Behind the sitter in a camping chair, this panel hangs between two upright posts and is sewn to the seat. Datum: the floor, midway between the posts' axes, with x sideways, y rearward and z up.

- Posts: 16 mm, at x = ±215.4, with capped tops at z = 786.5. Separate pockets sewn to this panel's rear slip over them; past each cap they need 16 mm for closing and seam.
- Armrest straps leave the posts at z = 589, with inner edges at x = ±189.
- The seat cloth lies at z = 409 and dips 15 mm between x = ±155. Rings of 36 mm diameter lie on it round the posts.
- The panel's foot is sewn down on the seat, ahead of those rings.
- Tape covers 8 mm along the free edges.
- The sitter leans on it with 150 N.
- Rain, sun, and folding with the frame; 200,000 a year.

Like any sling that must fold, this is cloth: 0.5 mm coated polyester, die-cut flat. At the top it is 474 mm wide, which reaches past the posts and leaves room for the tape. Its edge stands 16 mm above the caps.

Lower down it has to pass between the armrest straps, 378 mm apart, so it narrows to a waist of 360 mm. Below them it widens again to 462 mm at the seat. The upper corners of the waist lie 210 and 140 mm below the top edge. At the straps' height the panel is then 369 mm wide, which leaves 3 mm a side between the tapes. With both corners 10 mm lower, the waist would end 38 mm below the straps, and the panel would already be 377 mm wide at their height, so that its tape would rub on theirs. The panel leans 5° for the sitter's comfort, which brings its foot 33 mm ahead of the posts. The rings take 18 mm of that, and the remaining 15 mm become a seam allowance, turned rearward onto the seat.

The seat dips, so a straight foot would gape in the middle. The lower edge follows the dip, and the allowance is notched into tabs, one for each straight stretch, so that it lies flat. Between the posts the panel is hollowed by 20 mm for the sitter's back.

The part in FreeCAD (millimetres):

```python
"""Back. Its foot has a notched allowance, which is twin-stitched to the seat.

Drawn in its own plane: the origin is midway along the top edge, level with its ends; y runs up the panel, z toward the sitter.
BACK_PLACE sets it in the chair, whose origin is on the floor, CORNER ahead of the posts' axes.
"""

from math import copysign, cos, radians, sin, tan

import FreeCAD as App
import Part
from FreeCAD import Vector

TUBE = 16
BRACE_PITCH = 535
OPEN = 44
POST_LENGTH = 780
CAP_HEAD = 3
PAD = 3.5
PIVOT, PIVOT_Z = 23, 17  # a brace's end rivet, from the post's axis and from the floor
BACK_H = 2.5
SQUEEZE = 0.2
CLOTH = 0.5
BINDING = 8
SEAM, TURN_R, RELIEF = 15, 1, 2  # the back's allowance, its fold onto the seat, and the height of its notches
CLOTH_ROOM = 500  # more than any panel reaches from its origin
SEAT_X = 246
HOLLOW, SEAT_DIP = (30, 155), 15  # seat and back sag between these half widths
BACK_X, BACK_WAIST, BACK_FOOT, BACK_DIP, BACK_TILT = 237, 180, 231, 20, 5  # half widths; hollow; lean in degrees
POCKET_SEAM = 181
CROWN = 5
WAIST_LEVEL = -272  # from the back's top edge
BACK_WRAP = (25, 50)
POST_POCKET_X = 174
SPAN, RISE = BRACE_PITCH * cos(radians(OPEN)), BRACE_PITCH * sin(radians(OPEN))
CORNER = SPAN / 2 + PIVOT
HUB_TOP = 2 * PIVOT_Z + RISE
UNDER_CLOTH = BACK_H + CLOTH - SQUEEZE / 2  # the seat above the frame: between them lies a ring's lower half, BACK_H thick
SEAT_Z = HUB_TOP + UNDER_CLOTH
END_ROOM = TUBE / 2 + BINDING  # cloth past a tube's cap: to close over it, and for the seam
POST_TOP = PAD + POST_LENGTH


def shifted(corners, shift):
    """The rounded corners of an open line, shifted to its left."""
    points = [Vector(u, v, 0) for u, v, _ in corners]
    ways = [(b - a).normalize() for a, b in zip(points, points[1:])]
    moved = []
    for p, (_, _, r), a, b in zip(points, corners, ways[:1] + ways, ways + ways[-1:]):
        p = p + Vector(0, 0, shift).cross(a + b) * (1 / (1 + a.dot(b)))
        moved.append((p.x, p.y, r and r - shift * copysign(1, a.cross(b).z)))
    return moved


def bends(corners):
    """Start, middle and end of the arc at each corner; a sharp corner is all three."""
    points = [Vector(u, v, 0) for u, v, _ in corners]
    arcs = []
    for before, p, after, (_, _, r) in zip(points[-1:] + points, points, points[1:] + points[:1], corners):
        if not r:
            arcs.append((p, p, p))
            continue
        a, b = (p - before).normalize(), (after - p).normalize()
        reach = r * a.cross(b).Length / (1 + a.dot(b))
        middle = p + (b - a).normalize() * (r * (2 / (a + b).Length - 1))
        arcs.append((p - a * reach, middle, p + b * reach))
    return arcs


def straights(corners):
    """Both ends of each straight of an open line."""
    arcs = bends(corners)
    return [(a[2], b[0]) for a, b in zip(arcs, arcs[1:])]


def block(corners):
    """The outline through rounded corners, extruded to both sides of its plane."""
    arcs = bends(corners)
    last = arcs[-1][2]
    edges = []
    for (start, middle, end), (_, _, r) in zip(arcs, corners):
        edges.append(Part.LineSegment(last, start).toShape())
        if r:
            edges.append(Part.Arc(start, middle, end).toShape())
        last = end
    profile = Part.Face(Part.Wire(edges))
    return profile.translated(Vector(0, 0, -CLOTH_ROOM)).extrude(Vector(0, 0, 2 * CLOTH_ROOM))


def both_sides(right):
    return [(-u, v, r) for u, v, r in reversed(right) if u] + right


def layer(drape, low=0, high=CLOTH):
    """What lies between two heights over a drape."""
    flat = block(shifted(drape, low) + shifted(drape, high)[::-1])
    return flat.rotated(Vector(0, 0, 0), Vector(1, 0, 0), 90)


def over_tube(u, lift, before, after, radii):
    """Corners of cloth that rises at one angle, goes round a tube at (u, lift) and falls at another."""
    a, b = radians(before), radians(after)
    reach = TUBE / 2 / cos((a + b) / 2)
    top_u, top_v = u + reach * sin((b - a) / 2), lift + reach * cos((b - a) / 2)
    return [(top_u - top_v / tan(a), 0, radii[0]), (top_u, top_v, TUBE / 2), (top_u + top_v / tan(b), 0, radii[1])]


SEAT_DRAPE = both_sides([(HOLLOW[0], -SEAT_DIP, 100), (HOLLOW[1], 0, 100), (SEAT_X + 5, 0, 0)])
BACK_MIDDLE = [(HOLLOW[0], -BACK_DIP, 75), (HOLLOW[1], 0, 75)]
FOOT_DRAPE = both_sides(BACK_MIDDLE + [(BACK_X + 5, 0, 0)])
BACK_DRAPE = both_sides(BACK_MIDDLE + over_tube(CORNER, 0, *BACK_WRAP, (15, 4)) + FOOT_DRAPE[-1:])
BACK_TOP = [(BACK_X, 0, 12), (CORNER - TUBE, 0, 25), (POCKET_SEAM, CROWN, 25)]
BACK_SIDE = [(BACK_FOOT, -450, 12), (BACK_FOOT, -384, 12), (BACK_WAIST, -325, 110), (BACK_WAIST, -210, 90), (BACK_X, -140, 50)]  # clears the armrest straps
BACK_SHAPE = both_sides(BACK_SIDE + BACK_TOP)
BACK_PLACE = (
    App.Placement(Vector(0, CORNER, POST_TOP + CAP_HEAD), App.Rotation(Vector(1, 0, 0), 90 - BACK_TILT))
    * App.Placement(Vector(0, END_ROOM, 0), App.Rotation())
)
SEAT_PLACE = BACK_PLACE.inverse() * App.Placement(Vector(0, 0, SEAT_Z), App.Rotation())  # the seat, as the back sees it


def down_to_seat(bulged, plain):
    """The back bulges over the posts above its waist only, and ends just short of the seat."""
    shoulders = Part.makeCompound([
        Part.makeBox(CLOTH_ROOM / 2, CLOTH_ROOM, CLOTH_ROOM, Vector(x, WAIST_LEVEL, -CLOTH_ROOM / 2))
        for x in (-POST_POCKET_X - CLOTH_ROOM / 2, POST_POCKET_X)
    ])
    seat = layer(SEAT_DRAPE, -80, CLOTH + RELIEF)
    seat.Placement = SEAT_PLACE * seat.Placement
    return bulged.common(shoulders).fuse(plain.cut(shoulders)).removeSplitter().cut(seat)


def allowance(on_back, on_seat):
    """The back's foot along one straight of both drapes, turned rearward onto the seat."""
    origin, way = on_seat[0], on_seat[1] - on_seat[0]
    seat_origin = SEAT_PLACE.multVec(Vector(origin.x, 0, origin.y))
    normal = SEAT_PLACE.Rotation.multVec(Vector(-way.y, 0, way.x)).normalize()
    along = (on_back[1] - on_back[0]).normalize()
    ends = []
    for p in (on_back[0] + along, on_back[1] - along):
        p = Vector(max(-BACK_FOOT, min(p.x, BACK_FOOT)), 0, p.y)
        ends.append(p + Vector(0, (seat_origin - p).dot(normal) / normal.y, 0))
    start, end = ends
    fold = App.Placement(
        (start + end) * 0.5,
        App.Rotation(normal.cross(end - start), start - end, normal, "ZXY"),
    )
    up = fold.Rotation.inverted().multVec(Vector(0, 2 * RELIEF, 0))
    half = (end - start).Length / 2
    shape = block([(-SEAM, -half, 1), (SEAM, -half, 1), (SEAM, half, 1), (-SEAM, half, 1)])
    tab = layer([(up.x, up.z, 0), (0, 0, TURN_R), (2 * SEAM, 0, 0)]).common(shape)
    tab.Placement = fold * tab.Placement
    return tab


back = down_to_seat(*(layer(drape).common(block(BACK_SHAPE)) for drape in (BACK_DRAPE, FOOT_DRAPE)))
for pair in zip(*(straights(shifted(drape, CLOTH)) for drape in (FOOT_DRAPE, SEAT_DRAPE))):
    back = back.fuse(allowance(*pair))

result = back.removeSplitter()
Part.show(result)
```
